A raised walkway along a machine continues beside its narrower infeed. This is the floor of the infeed stretch.

Datum: outer face of the infeed's deck beam, and the joint to the walkway before it.
- Length: 7,937.5, from the joint to a ladder.
- Posts with brackets under the floor: inner faces 651 out, at 525, 2,625, 4,725, 6,825 and 7,865 from the joint.
- The walkway before it reaches from 278 to 926 out, so its outer edge lies 275 beyond this one's. Its last post, with a bracket, stands 165 before the joint. People must pass the step without a hole in the floor.
- A slanted guard will stand from the outer corner at the joint to the posts' line, 500 on. Its foot is closed to a height of 70, and stops tools there.
- Load: 3,000 N spread over any bay.
- Tools must not roll off either side; washing water must drain.
- Welded in place, indoors, 60 a year.

The floor can carry itself between posts if its edges are folded up, which also stops tools. It is a tray of 4 mm S235, 648 wide, with a toe board of 70 outside and a kerb of 40 inside, folded on the long brake.

A bay of 2,100 under 3,000 N sees 0.79 kN m. The sheet is too limp to share this between unlike edges, so each edge bears half, with half the floor. The kerb is the weaker: counted through a drain slot, it would bear 214 MPa and sink 13 mm if the bay stood alone. But the floor runs on over the next posts, which takes a quarter off the moment and a third off the sag. That leaves about 161 MPa, against a yield of 235, and 9 mm, so no joists are needed.

At the joint the toe board's first 510 is left out. A flat ear runs on from the floor instead, 275 wide at the joint and tapering to nothing over 500. It fills the corner in the same sheet, and its slanted edge is where the guard stands. That stretch lies in a short bay, 690 from the last post before the joint to the one at 525, so it does without the toe board's stiffness.

Seven slots, 10 long, in each fold drain it. Edges are broken, and it is painted after welding.

The model, in CadQuery:

```python
"""Infeed walkway. A flat ear, in place of the toe board's first stretch, fills the corner where the walkway steps in.

x = 0 is the toe board's outer face, 651 out from the deck beam; y = 0 is the middle of the length, with the joint at the -y end; z = 0 is the floor's underside.
"""

import math
import cadquery as cq

BODY_W = 3650
DOOR_PITCH, DOORS = 720, 44
BODY_L = DOOR_PITCH * DOORS
SKIN_X = BODY_W / 2
FRAME_X = SKIN_X - 50  # outer face of sills and columns
DRAIN_W = 5
WALK_IN_X, WALK_X, TREAD_T, TOE_H, KERB_H = 1828, 2476, 4, 70, 40
TREAD_BEND = 8
TREAD_DRAIN_PITCH = 1000
WALK_START, WALK_SECTIONS = -35, 4
WALK_L = (BODY_L - 2 * WALK_START) / WALK_SECTIONS
STEP_L = 500
INFEED_X = 1500
INFEED_STEP = FRAME_X - INFEED_X  # the front walkway steps in by this beside the infeed


def tread(width, length):
    """A tray whose toe board lies at x = 0."""
    bays = math.ceil(length / TREAD_DRAIN_PITCH)
    slots = (  # drain slots
        cq.Workplane("XY", origin=(-width / 2, 0, 0))
        .rarray(width, length / bays, 2, bays - 1)
        .box(4 * TREAD_BEND, 2 * DRAIN_W, 4 * TREAD_BEND)
    )
    return (
        cq.Workplane("XZ")
        .polyline([
            (-width, 0), (0, 0), (0, TOE_H), (-TREAD_T, TOE_H),
            (-TREAD_T, TREAD_T), (TREAD_T - width, TREAD_T),
            (TREAD_T - width, KERB_H), (-width, KERB_H),
        ])
        .close()
        .extrude(length / 2, both=True)
        .edges(cq.selectors.BoxSelector((-width, -1, TREAD_T - 1), (0, 1, TREAD_T + 1)))
        .fillet(TREAD_BEND)
        .edges("|Y and <Z")
        .fillet(TREAD_BEND + TREAD_T)
        .cut(slots)
    )


def make_walkway():
    return tread(WALK_X - WALK_IN_X, WALK_L)


start, bend = -WALK_L / 2, TREAD_BEND + TREAD_T
gap = cq.Workplane("XY", origin=(-2 * bend, start, 0)).box(
    2 * bend, STEP_L + 2 * DRAIN_W, TOE_H, centered=False
)
ear = (
    cq.Workplane("XY")
    .polyline([(-2 * bend, start), (INFEED_STEP, start), (0, start + STEP_L), (-2 * bend, start + STEP_L)])
    .close()
    .extrude(TREAD_T)
)

result = make_walkway().cut(gap).union(ear)
```
